In a robot's last joint, the input hub of a flat reducer slides onto a keyed Ø8 motor shaft and has to be drawn tight against the shaft's shoulder from the free end. The hub is 20 mm across at that end; the shaft ends 0.5 mm inside it, with an M3 thread in its centre. Everything must fit within 4 mm between the hub's end and a closed flange, and the last 2.4 mm of that is a Ø16 bore that turns at a different speed; the shaft runs at up to 5,000 rpm, and 400 joints are built a year.

Room is the problem here: 4 mm for whatever clamps the hub and for the screw's head. An M3 button head is 1.65 mm high. With a 1.5 mm disc under it the stack is 3.15 mm, which leaves 0.85 mm to the flange.

The disc is 14 mm across. That is 1 mm a side less than the Ø16 bore, so it can't rub on the bore's edge, and it leaves a ring 3 mm wide on the hub outside its 8 mm bore. Since the shaft stops 0.5 mm short, the disc presses on the hub alone and pulls it home.

I laser cut it from S235 sheet with one 3.4 mm hole, and zinc plate it. An M3 × 8 screw then reaches 6 mm into the shaft, twice its diameter.

The part in CadQuery (millimetres):

```python
"""End cap."""

import cadquery as cq

MOTOR_100 = {
    "name": "AC servo motor 100 W 0.32 N m, 40 square, with shaft seal, 24 V brake, thermal protector and 23 bit absolute encoder",
    "square": 40,
    "pilot": 30,
    "pcd": 46,
    "m": 3,
    "shaft": 8,
    "reach": 22,  # length of the shaft
    "key": 3,
    "flange": 5,
    "length": 100,
    "brake": 28,
    "grams": 560,
}
END_CAP_D = 14
END_CAP_T = 1.5
CLEAR = {3: 3.4, 4: 4.5, 5: 5.5, 6: 6.6, 8: 9}


def make_end_cap():
    return (
        cq.Workplane("XY")
        .circle(END_CAP_D / 2)
        .circle(CLEAR[MOTOR_100["m"]] / 2)
        .extrude(END_CAP_T)
    )


result = make_end_cap()
```
